A therapist steadies an exoskeleton by two handles behind the patient's back. This crosspiece joins them to the machine's spine.

Datum: middle of the hip axis; x forward, y left, z up the back; mm.

- Spine: rear face at x −187, with through holes for M5 screws at y ±20, z 120
- Handle tubes: 25 diameter, feet at (−211, ±147, 103), leaning 10° forward, each cross-drilled for M5 16 mm up from its foot
- A back unit, 176 wide, stands on top at z 128
- A cable drum, 240 wide, hangs beneath from z 112, by screws at (−205, ±46)
- Two cable grommets for 16 mm holes in a 3 mm wall, at (−208, ±70)
- Each grip's middle is at z 186 and takes 250 N rearward
- One per machine, 100 a year

One pull on one handle loads the joint to the spine in two ways: 250 × 147 = 37 N m about the spine, and 250 × 66 = 16.5 N m tipping backward. The first puts 37 / 0.04 = 920 N on one of the M5 screws. The second prises the piece about its lower edge, only 8 mm below the screws, and adds 16.5 / (2 × 0.008) = 1,030 N to each, besides the pull's own 125 N. The threads are therefore 13.5 mm deep, in a front wall left 18 mm thick.

A bar milled from 6061 suits this. Between drum and back unit it can only be 16 mm high. Its ends lie outside the drum and grow down to 28 mm, so each tube is held over about 25 mm in a through hole, with a countersunk M5 across it from the end face.

Pockets save mass. Under the back unit they open upward, where the unit hides them; outside it they open downward, so the visible top stays closed and wipes clean. The tipping moment twists the pocketed section, with its 8 and 5 mm walls, at about 46 MPa in shear.

The model, in CadQuery:

```python
"""Handle bridge."""

import cadquery as cq

PITCH = {3: 0.5, 4: 0.7, 5: 0.8, 6: 1.0, 8: 1.25}
CLEAR = {3: 3.4, 4: 4.5, 5: 5.5, 6: 6.6, 8: 9}
SUNK_HEAD = 2.24  # ISO 10642, times the thread
POCKET_R = 4.2
MAST_X = (-187, -162)
BRIDGE_BOLTS = [(-20, 120), (20, 120)]
BRIDGE_X, BRIDGE_Z, BRIDGE_HALF = -230, (112, 128), 164
WAIST_HALF = 88
HANDLE_FOOT = (-211, 103)
HANDLE_Y = 147
HANDLE_LEAN = 10
HANDLE_D = 25
HANDLE_BOLT = 16


def block(x0, x1, y0, y1, z0, z1, r=0):
    """A block between its faces, with its upright edges rounded to r."""
    body = cq.Workplane("XY").box(abs(x1 - x0), abs(y1 - y0), abs(z1 - z0))
    if r:
        body = body.edges("|Z").fillet(r)
    return body.translate(((x0 + x1) / 2, (y0 + y1) / 2, (z0 + z1) / 2))


GROMMET_D = 16
DRUM_HALF = 120
DRUM_SCREWS = [(-205, side * 46) for side in (-1, 1)]
LOOM_WAYS = [(-208, side * 70) for side in (-1, 1)]


def make_handle_socket():
    """The bore for the right handle, with its cross screw's hole."""
    socket = cq.Workplane("XY", origin=(0, 0, -10)).circle((HANDLE_D + 0.1) / 2).extrude(50)
    # A clearance hole for a countersunk screw, then its thread beyond the handle
    mouth = HANDLE_Y - BRIDGE_HALF
    clear_r, head_r = CLEAR[5] / 2, SUNK_HEAD * 5 / 2
    screw = (
        cq.Workplane("XY", origin=(0, 0, HANDLE_BOLT))
        .polyline([
            (0, mouth),
            (head_r, mouth),
            (clear_r, mouth + head_r - clear_r),
            (clear_r, 0),
            (2.5, 0),
            (2.5, 24),
            (0, 24),
        ])
        .close()
        .revolve(360, (0, 0, 0), (0, 1, 0))
    )
    return (
        socket.union(screw)
        .rotate((0, 0, 0), (0, 1, 0), HANDLE_LEAN)
        .translate((HANDLE_FOOT[0], -HANDLE_Y, HANDLE_FOOT[1]))
    )


def make_handle_bridge():
    """It carries the handles, and the back unit stands on it."""
    z0, z1 = BRIDGE_Z
    body = block(BRIDGE_X, MAST_X[0], -BRIDGE_HALF, BRIDGE_HALF, HANDLE_FOOT[1] - 3, z1, 6)
    body = body.cut(block(BRIDGE_X - 1, 0, -DRUM_HALF - 0.5, DRUM_HALF + 0.5, 0, z0))

    # pockets from above, and under the ends
    body = body.cut(block(BRIDGE_X + 8, MAST_X[0] - 18, -30, 30, z0 + 3, z1, POCKET_R))
    for side in (-1, 1):
        body = body.cut(
            block(BRIDGE_X + 8, MAST_X[0] - 5, side * 36, side * (WAIST_HALF - 4), z0 + 3, z1, POCKET_R)
        )
        body = body.cut(
            block(BRIDGE_X + 8, MAST_X[0] - 5, side * WAIST_HALF, side * (DRUM_HALF - 3), z0, z1 - 3, 8.2)
        )

    top = cq.Workplane("XY", origin=(0, 0, z1))
    body = body.cut(top.pushPoints(LOOM_WAYS).circle(GROMMET_D / 2).extrude(z0 - z1))
    body = body.cut(top.pushPoints(DRUM_SCREWS).circle(CLEAR[3] / 2).extrude(z0 - z1))

    # Blind threads, and the tap drill's holes two pitches beyond them
    mast_face = cq.Workplane("YZ", origin=(MAST_X[0], 0, 0))
    tap_drill = round(5 - PITCH[5] + 0.01, 1)
    body = body.cut(mast_face.pushPoints(BRIDGE_BOLTS).circle(5 / 2).extrude(-13.5))
    body = body.cut(
        mast_face.pushPoints(BRIDGE_BOLTS).circle(tap_drill / 2).extrude(-13.5 - 2 * PITCH[5])
    )

    socket = make_handle_socket()
    return body.cut(socket).cut(socket.mirror("XZ"))


result = make_handle_bridge()
```
